Two thin aluminium plates, 53.5 mm apart, form a drone's frame. This upright web joins them behind the middle.

Datum: top face of the lower plate, z = 0; x across from the centreline.

- Lower plate: slots 10.2 x 1.6 mm at x 0, ±58, ±126.
- Upper plate, 1.2 mm thick: 3.4 mm holes at x 0, ±48, ±100, lying 7 mm ahead of the web's mid-plane. Six arms press this plate inward with up to 640 N each; it must not buckle.
- A tether anchor 48 mm ahead of the web pulls the lower plate down with 220 N.
- Boxes 13 mm high cross the web's line at x 75 to 109 and -107 to -77. Cables of 5 mm cross at x ±34, z 7, arm leads at x ±66, z 30 to 41, and the battery's leads at x -48 to -37, z 34 to 39.
- The upper plate comes off for service; the lower joint may be permanent.
- 50 a year, as light as possible.

The upper plate needs support at short intervals, while boxes and cables need to pass. A truss answers both. It is cut by laser from 1.2 mm sheet, 266 mm long, and anodised. The alloy is 5052-H32, which takes a tight bend.

Five lugs, 12 mm wide, fold forward at an inside radius of 1.5 mm. They share one bend line, so one stroke folds them all. Each has a 4.2 mm hole for a clinch nut, so the upper plate is screwed on from above and comes off again. Between the lugs the edge stays 3.3 mm below the plate.

Below, the web stands on five feet with tabs that are bonded into the slots. The lower bays are open: 46 mm wide over the boxes and 36.5 over the cables. The leads of arms and battery use the closed windows above.

The middle foot is a straight hanger, 14 mm wide. It leads part of the anchor's pull up into the upper plate.

The part in build123d (millimetres):

```python
"""Rear web, drawn lying: x across, y up from its mid-height, z forward from its rear face. The lower plate's top face is at y = -26.75."""

import math
from build123d import *

PLATE_Z, PLATE_T, TOP_Z, TOP_T = 2, 1.5, 57, 1.2  # the two frame plates, in the drone's own heights: PLATE_TOP is the datum
PLATE_TOP = PLATE_Z + PLATE_T
CLINCH = {3: (4.2, 6.3, 1.5), 4: (5.4, 7.9, 2)}  # shank, body, height
WEB_T = 1.2
WEB_H = TOP_Z - PLATE_TOP
WEB_TAB = 10
WEB_BAR = 9
WEB_NODE = 4.5
REAR_WEB_FOOT = 10
HANGER_W = 14
REAR_WEB_NODES = (-133, -100, -58, 0, 58, 100, 133)
REAR_WEB_TABS = ([0, 58, 126], [])
REAR_WEB_LUGS = [0, 48, 100]
WEB_LUG_W, WEB_LUG_L, WEB_LUG_HOLE, WEB_BEND_R, WEB_DROP = 12, 12, 7, 1.5, 3.3  # length and hole from the web's middle
UP = (Align.CENTER, Align.CENTER, Align.MIN)


def contour(corners, inset=0, height=lambda y: 0):
    """A wire through anticlockwise corners (x, y, radius), drawn in by inset and lifted to height(y)."""
    points = [Vector(x, y) for x, y, _ in corners]
    runs = []
    for k, point in enumerate(points):
        into, out = (point - points[k - 1]).normalized(), (points[(k + 1) % len(points)] - point).normalized()
        turn = math.atan2(into.cross(out).Z, into.dot(out))
        middle = Vector(-(into + out).Y, (into + out).X).normalized()
        corner = point + middle * (inset / math.cos(turn / 2))
        radius = max(corners[k][2] - math.copysign(inset, turn), 0.5) if corners[k][2] else 0
        reach, bulge = radius * abs(math.tan(turn / 2)), math.copysign(radius / math.cos(turn / 2) - radius, turn)
        runs.append([p + Vector(0, 0, height(p.Y)) for p in (corner - into * reach, corner + middle * bulge, corner + out * reach)])
    edges = []
    for k, (start, crown, end) in enumerate(runs):
        edges.append(Edge.make_line(runs[k - 1][2], start))
        if corners[k][2]:
            edges.append(Edge.make_three_point_arc(start, crown, end))
    return Wire(edges)


def outline(corners, inset=0, plane=Plane.XY):
    return plane * Face(contour(corners, inset))


def across(x):
    """The plane square to x, with y to the right and z up."""
    return Plane.YZ.offset(x)


def tab_places(row):
    return sorted({side * x for x in row for side in (1, -1)})


WEB_BEND_Y = WEB_H / 2 - WEB_T - WEB_BEND_R


def web_face(length, tabs, windows, lugs=(), hanger=0):
    """A web in the flat, up to where the bends of its lugs begin."""
    with BuildSketch() as web:
        Rectangle(length, WEB_H)
        add(windows, mode=Mode.SUBTRACT)
        if hanger:
            Rectangle(hanger, WEB_H)
        for row, edge, plate in zip(tabs, (-WEB_H / 2, WEB_H / 2), (PLATE_T, TOP_T)):
            for x in tab_places(row):
                with Locations((x, edge)):
                    Rectangle(WEB_TAB, 2 * plate)
        if lugs:
            with Locations((0, WEB_H / 2)):
                Rectangle(length, 2 * WEB_DROP, mode=Mode.SUBTRACT)
            with Locations([(x, WEB_BEND_Y) for x in tab_places(lugs)]):
                Rectangle(WEB_LUG_W, WEB_DROP, align=(Align.CENTER, Align.MAX))
    return web.sketch.face()


def truss_bays(nodes, foot=0):
    """The windows between the diagonals of a web; with foot, which is a foot's half width less half a bar, the lower ones are open below."""
    y, r = WEB_H / 2 - WEB_NODE, WEB_BAR / 2 + 3
    zigzag = [(nodes[0], y, r), *((x, y if k % 2 else -y, r) for k, x in enumerate(nodes)), (nodes[-1], y, r)]
    bays = [zigzag[k:k + 3][::(-1) ** k] for k in range(len(nodes))]
    if foot:
        for k in range(1, len(nodes), 2):
            left, apex, right = nodes[k - 1:k + 2]
            bays[k] = [(left + foot, -WEB_H, 0), (right - foot, -WEB_H, 0), (right - foot, 2 * y * foot / (right - apex) - y, r),
                       (apex, y, r), (left + foot, 2 * y * foot / (apex - left) - y, r)]
    return [outline(bay, WEB_BAR / 2) for bay in bays]


def rear_web_face():
    """It stands on five feet, astride the boxes and the 5 mm cables; the hanger in the middle takes part of the anchor's pull."""
    return web_face(2 * REAR_WEB_NODES[-1], REAR_WEB_TABS, truss_bays(REAR_WEB_NODES, REAR_WEB_FOOT), REAR_WEB_LUGS, HANGER_W)


face = rear_web_face()
lugs = REAR_WEB_LUGS

with BuildPart() as web:
    extrude(face, amount=WEB_T, dir=(0, 0, 1))
    for x in tab_places(lugs):
        with BuildSketch(across(x)):
            with Locations((WEB_BEND_Y, WEB_T + WEB_BEND_R)):
                Circle(WEB_BEND_R + WEB_T)
                Circle(WEB_BEND_R, mode=Mode.SUBTRACT)
                Rectangle(WEB_LUG_L, WEB_LUG_L, align=(Align.MIN, Align.MAX), mode=Mode.INTERSECT)
            with Locations((WEB_H / 2, WEB_T + WEB_BEND_R)):
                Rectangle(WEB_T, WEB_LUG_L - WEB_T / 2 - WEB_BEND_R, align=(Align.MAX, Align.MIN))
        extrude(amount=WEB_LUG_W / 2, both=True)
        with Locations(Location((x, WEB_H / 2, WEB_T / 2 + WEB_LUG_HOLE), (90, 0, 0))):
            Cylinder(CLINCH[3][0] / 2, WEB_T, align=UP, mode=Mode.SUBTRACT)

result = web.part
```
